- Upright strip inside each rear corner of a sheet-steel electronics cabinet on a vehicle; the cabinet hangs from it. 40 a year.
- Datum: cabinet's middle and lower edge. Cabinet: 1,030 mm wide, 515 high, 270 deep, 1.9 mm sheet, upper corners R35, about 50 kg filled.
- The strip stands on the floor sheet, against the side wall. A removable back sheet lies against it.
- Two crossbars behind the back sheet carry the cabinet on M8 screws at x = ±486.5, z = 125 and 425.
- The back sheet has its own M5 screws at the same x, at z = 30, 235 and 460.
- Door hinge screws sit in the front wall at x = 486.5, at z = 96, 152, 314 and 370. Their heads are 9.5 mm across, and they are driven from inside with the back off.
- Vibration from travel.

1.9 mm sheet can't hold an M8 thread, so the strip supplies it. At 7.94 mm, an M8 screw gets about one diameter of thread. The load is small: 50 kg at 135 mm from the back pulls each upper screw with 490 N × 135 / 300 / 2 = 110 N, before shocks.

All the screws share one line, 26.6 mm from the side wall's inner face. A flat strip 40 mm wide reaches from that wall past the line and leaves 13.4 mm beyond it. It is laser-cut from S235, tapped and welded in.

The hinge screws lie straight in front of the strip. Four 12 mm holes let the screw and its driver through, so the door can be hung after welding and painting.

The strip starts on the floor sheet and stops at z = 475, 5 mm below the start of the rounded corner, so it needs no shaping there.

The model, in FreeCAD:

```python
"""Cabinet rail."""

import FreeCAD as App
import Part
from FreeCAD import Vector

SHEET = 1.9
RIB = 7.94
SIDES = (-1, 1)


def corners(u, v, centre=(0, 0)):
    return [(centre[0] + i * u, centre[1] + j * v) for j in SIDES for i in SIDES]


CROSSBAR_Z = (1480, 1780)
CAB_W = 1030
CAB_H = 515
CAB_R = 35
CAB_Z = 1355
DOOR_W = 940
DOOR_GAP = 3
HINGE_X = (DOOR_W + DOOR_GAP) / 2
HINGE_Z = (124, 342)
FRAME_LEAF_BOLTS = corners(0, 28, (15, 0))[::2]
BACK_BOLT_X = HINGE_X + FRAME_LEAF_BOLTS[0][0]
BACK_BOLT_Z = (30, 235, 460)
AXES = {"x": Vector(1, 0, 0), "y": Vector(0, 1, 0), "z": Vector(0, 0, 1)}


def spot(axis, along, at):
    """The point that lies so far along an axis; at holds its other two coordinates, in order."""
    i = "xyz".index(axis)
    return Vector(*at[:i], along, *at[i:])


def rounds(d, axis, span, at):
    """Cylinders along an axis."""
    low, high = sorted(span)
    return [Part.makeCylinder(d / 2, high - low, spot(axis, low, p), AXES[axis]) for p in at]


def make_cabinet_rail():
    """Takes the screws of the back; a driver reaches the hinges' screws through it.

    x = 0 is the line of the screws, 486.5 from the cabinet's middle, and the side wall lies toward +x; y = 0 is the middle of the
    strip's thickness, z = 0 the cabinet's lower edge. For the other corner the strip is turned half round about z.
    """
    wall = CAB_W / 2 - SHEET - BACK_BOLT_X
    part = Part.makeBox(40, RIB, CAB_H - CAB_R - 5 - SHEET, Vector(wall - 40, -RIB / 2, SHEET))
    holes = rounds(8, "y", (-RIB, RIB), [(0, z - CAB_Z) for z in CROSSBAR_Z])
    holes += rounds(5, "y", (-RIB, RIB), [(0, z) for z in BACK_BOLT_Z])
    holes += rounds(12, "y", (-RIB, RIB), [(0, z + v) for z in HINGE_Z for _, v in FRAME_LEAF_BOLTS])
    return part.cut(holes)


result = make_cabinet_rail()
Part.show(result)
```
